Please design the body of a small planetary gearbox. Distances run rearward from the bracket's face, on the shaft axis.

- Bracket: a 50 mm hole, 9 mm deep, lies ahead of the face, with four M5 threads on a 70 mm circle at 45°. A straight key comes from the rear.
- Front: a 17 × 40 × 7 shaft seal from −5.7 mm, and a 17 × 40 × 12 bearing from 3.5 to 15.5 mm, held both ways. It carries 1,830 N.
- Gears: a carrier 41 mm across turns from 22 to 38 mm. A steel ring gear, 50.06 mm outside at most (s6, for an H6 bore), sits from 26.5 to 37.5 mm and passes 20 N m by its press fit.
- Rear: a sliding 52 mm bearing from 40 to 47 mm carries 1,010 N. A wave washer behind it, 1 mm high as fitted, preloads it. A cover with a 51.99 mm register, 2 mm long, closes the end at 50 mm with M4 screws at (15, 26) mm and its quarter turns.

It runs warm, in splashes. Yearly need: 3,000.

The ring gear's press fit settles the material. Warmed by 60 K, an aluminium body would open about 0.033 mm more than the steel ring, more than the loosest fit has. C45 expands with the ring. It is milled square, turned, ground at its seats and nickel-plated against rust.

The body is 60 mm square. All bores lie on one axis: 39.99 mm for seal and front bearing, a rib of 35 mm bore as the bearing's rear stop, 46 mm round the carrier, 50 mm for the ring and 52.01 mm for rear bearing and cover. A circlip groove holds the front bearing from the other side.

The front flange is 10 mm thick. Behind it the corners are relieved, so the M5 heads sit down and a straight key reaches them. The M4 threads lie beside the corners, where 2 mm of steel remains toward both the bore and the outer flat.

CAD program (CadQuery, mm):

```python
"""Gear housing."""

import cadquery as cq
from math import cos, radians, sin

EDGE, LEAD_IN = 0.3, 0.5  # broken edges, and chamfers of seats and spigots
SEAT, SPIGOT_PLAY = 0.01, 0.02  # the front bearing's M6 seat is the first under its outside, and the rear one's sliding seat as much over; the second comes off the h7 spigot
PITCH = {2: 0.4, 2.5: 0.45, 3: 0.5, 4: 0.7, 5: 0.8}
CLEAR = {2: 2.3, 2.5: 2.9, 3: 3.4, 4: 4.5, 5: 5.5}
BEARINGS = {"6000": (10, 26, 8), "6004": (20, 42, 12), "6202": (15, 35, 11), "6203": (17, 40, 12), "61808": (40, 52, 7)}  # ISO 15, sealed, all with C3 clearance
BORE_RINGS = {35: (37, 1.5, 1.6, 30.2), 40: (42.5, 1.75, 1.85, 34.7), 42: (44.5, 1.75, 1.85, 36.3)}  # DIN 472: groove, thickness, groove's width, inside


def steps(start, *rows):
    """A stepped shaft or bore from (diameter, end) rows: (diameter, from, to) for each step."""
    return [(d, z0, z1) for (d, z1), z0 in zip(rows, [start] + [z for _, z in rows])]


def polar(radius, angle):
    return radius * cos(radians(angle)), radius * sin(radians(angle))


def pinwheel(a, b):
    return [(a, b), (-b, a), (-a, -b), (b, -a)]


SQUARE = 60
SPIGOT_D = 50
BOLT_CIRCLE = 70
BOLTS = pinwheel(*polar(BOLT_CIRCLE / 2, 45))
HOUSING_X = -90
INPUT_X = -40
HOUSING_L, HOUSING_FLANGE_T, HOUSING_FLANGE_D, HOUSING_BODY_D, NOSE_L = INPUT_X - HOUSING_X, 10, 79, 69, 6
RELIEF_R, RELIEF_AT = 6.2, 36.7  # corner reliefs for the bolts' heads
_, OUT_OD, OUT_W = BEARINGS["6203"]
_, TAIL_OD, TAIL_W = BEARINGS["61808"]
REGISTER_L = 2
WAVE_H = 1
OUT_BEARING_Z = 3.5
RIB_W = 3
RIB_D = 35
RIB_Z = OUT_BEARING_Z + OUT_W
RING_Z = 26.5
RING_OD = 50
CARRIER_ROOM_D = 46
REGISTER_D = TAIL_OD + SEAT
TAIL_Z = HOUSING_L - REGISTER_L - WAVE_H - TAIL_W
HOUSING_OUTSIDE = steps(-NOSE_L, (SPIGOT_D - SPIGOT_PLAY, 0), (HOUSING_FLANGE_D, HOUSING_FLANGE_T), (HOUSING_BODY_D, HOUSING_L))
HOUSING_BORE = steps(-NOSE_L, (OUT_OD - SEAT, RIB_Z), (RIB_D, RIB_Z + RIB_W), (CARRIER_ROOM_D, RING_Z), (RING_OD, TAIL_Z - LEAD_IN), (REGISTER_D, HOUSING_L))
INPUT_SCREWS = pinwheel(15, 26)
PLATE_THREAD = 10


def contour(rows, edge=EDGE, inside=False):
    """The (diameter, z) corners of a stepped shaft or bore, its outer corners broken."""
    way, corners = (-1 if inside else 1), []
    for k, (d, z0, z1) in enumerate(rows):
        for z, along, next_to in ((z0, 1, k - 1), (z1, -1, k + 1)):
            rise = way * (d - rows[next_to][0]) / 2 if 0 <= next_to < len(rows) else 4 * edge
            size = max(min(edge, round(rise - 0.3, 1)), 0)
            corners += [(d - way * 2 * size, z), (d, z + along * size)][::along] if size else [(d, z)]
    return corners


def half_section(corners):
    """What lies between a contour and the axis."""
    points = [(0, corners[0][1]), *[(d / 2, z) for d, z in corners], (0, corners[-1][1])]
    return cq.Workplane("XZ").polyline(points).close()


def shaft(rows, edge=EDGE):
    return half_section(contour(rows, edge)).revolve(360, (0, 0, 0), (0, 1, 0))


def bore(rows, edge=EDGE):
    return half_section(contour(rows, edge, inside=True)).revolve(360, (0, 0, 0), (0, 1, 0))


def drill_depth(size, depth):
    """How deep the full diameter of the tap drill goes under a blind thread."""
    return depth + 2 * PITCH[size]


def tapped(size, depth):
    """A blind threaded hole with its drill point, down from the origin."""
    drill, deep = size - PITCH[size], drill_depth(size, depth)
    corners = [(size, 0), (size, -depth), (drill, -depth), (drill, -deep), (0, -deep - 0.3 * drill)]
    return (
        cq.Workplane("XZ")
        .polyline([(0, 0)] + [(d / 2, z) for d, z in corners])
        .close()
        .revolve(360, (0, 0, 0), (0, 1, 0))
    )


groove_d, _, groove_w, _ = BORE_RINGS[OUT_OD]
groove = cq.Workplane("XY", origin=(0, 0, OUT_BEARING_Z - groove_w)).circle(groove_d / 2).extrude(groove_w)
reliefs = (
    cq.Workplane("XY", origin=(0, 0, HOUSING_FLANGE_T))
    .polarArray(RELIEF_AT, 45, 360, 4)
    .circle(RELIEF_R)
    .extrude(HOUSING_L)
)
bolt_holes = cq.Workplane("XY").pushPoints(BOLTS).circle(CLEAR[5] / 2).extrude(HOUSING_L)
thread = tapped(4, PLATE_THREAD).val()
screw_holes = (
    cq.Workplane("XY", origin=(0, 0, HOUSING_L))
    .pushPoints(INPUT_SCREWS)
    .eachpoint(lambda loc: thread.moved(loc), useLocalCoordinates=True)
)

result = (
    shaft(HOUSING_OUTSIDE, LEAD_IN)
    .intersect(cq.Workplane("XY").box(SQUARE, SQUARE, 4 * HOUSING_L))
    .cut(bore(HOUSING_BORE, LEAD_IN))
    .cut(groove)
    .cut(reliefs)
    .cut(bolt_holes)
    .cut(screw_holes)
)
```
